- Needed: 20,000 a year, one for each servo.
- It leads a flat cable out through the end wall, keeps dust and splashes out and stops the cable from chafing or pulling through.
- Datum: outer face of the wall, x = 0, on the notch's centre, x inward. The wall is 1.25 mm thick.
- The notch is 5.0 mm wide and 2.4 mm high. Its lower side is open until a cover closes it, so the part can be slid in sideways.
- Cable: three wires of Ø1.3 side by side, 3.9 × 1.3 mm overall. It is bent and tugged by hand outside.
- Inside, a circuit board lies 3.0 mm below the centre. It is fitted first, and this part slides in past it through a notch in the board's edge, 6.4 mm wide and ending at x = 3.95 mm.
- Grease, oil, −10 to 50 °C.

NBR stands the grease and oil, and stays soft enough to seal by squeeze. The part is pressed in a mould parted along the cable, with a side core for the passage.

The neck is moulded at 5.3 × 2.7 mm, 0.15 mm a side larger than the notch. There is 0.7 mm of rubber round the cable, so closing the cover squeezes it by about a fifth and grips the wires.

Flanges 1.3 mm thick trap it on both faces of the wall. The outer one, 7.3 × 4.2 mm, overlaps the notch by 1.15 mm at each side. The inner one is 6.0 mm wide, which passes the board's notch with 0.2 mm to spare at each side, and reaches 2.1 mm below the centre, clear of the board.

Outside, a 4.4 mm boot tapers from 6.0 × 3.7 to 5.2 × 2.7 mm, so the cable bends gradually instead of at the wall's edge.

The part in FreeCAD (millimetres):

```python
"""Grommet. Along x, with the outside of the case's end wall at x = 0."""

import math

import FreeCAD as App
import Part
from FreeCAD import Vector

LENGTH = 40.3
BAY_X = -18.9
NOTCH_W = 5.0
NOTCH_DEPTH = 2.4
WIRE_D = 1.3
FLANGE_W, FLANGE_H, FLANGE_T = 7.3, 4.2, 1.3
INNER_FLANGE_W = 6.0
SQUEEZE = 0.15  # a side, a fifth of the rubber round the lead
BOOT_L, BOOT_ROOT, BOOT_TIP = 4.4, (6.0, 3.7), (5.2, 2.7)


def rounded_rectangle(x, width, height, radius):
    y, z = width / 2 - radius, height / 2 - radius
    arcs = []
    for cy, cz, start in ((y, z, 0), (-y, z, 90), (-y, -z, 180), (y, -z, 270)):
        angles = [math.radians(start + a) for a in (0, 45, 90)]
        arcs.append(Part.Arc(*[Vector(x, cy + radius * math.cos(a), cz + radius * math.sin(a)) for a in angles]))
    edges = []
    for arc, following in zip(arcs, arcs[1:] + arcs[:1]):
        edges += [arc.toShape(), Part.makeLine(arc.EndPoint, following.StartPoint)]
    return Part.Wire(edges)


wall = LENGTH / 2 + BAY_X
flanges = []
for x, width in ((-FLANGE_T, FLANGE_W), (wall, INNER_FLANGE_W)):
    flange = Part.Face(rounded_rectangle(x, width, FLANGE_H, 0.7)).extrude(Vector(FLANGE_T, 0, 0))
    rims = [e for e in flange.Edges if abs(e.Vertexes[0].X - e.Vertexes[-1].X) < 1e-6]
    flanges.append(flange.makeFillet(0.35, rims))

width, height = NOTCH_W + 2 * SQUEEZE, NOTCH_DEPTH + 2 * SQUEEZE
neck = Part.makeBox(wall, width, height, Vector(0, -width / 2, -height / 2))  # as moulded
grommet = neck.multiFuse(flanges).removeSplitter()

boot = Part.makeLoft([
    rounded_rectangle(x, *size, 0.5)
    for x, size in ((-FLANGE_T, BOOT_ROOT), (-FLANGE_T - BOOT_L, BOOT_TIP))
], True)
grommet = grommet.fuse(boot).removeSplitter()

# the squeeze of the notch closes this on the flat three-wire lead
x, y, r = -FLANGE_T - BOOT_L, WIRE_D, WIRE_D / 2
slot = Part.Wire([
    Part.makeLine(Vector(x, -y, -r), Vector(x, y, -r)),
    Part.Arc(Vector(x, y, -r), Vector(x, y + r, 0), Vector(x, y, r)).toShape(),
    Part.makeLine(Vector(x, y, r), Vector(x, -y, r)),
    Part.Arc(Vector(x, -y, r), Vector(x, -y - r, 0), Vector(x, -y, -r)).toShape(),
])
lead = Part.Face(slot).extrude(Vector(2 * (FLANGE_T + BOOT_L), 0, 0))

result = grommet.cut(lead).removeSplitter()
Part.show(result)
```
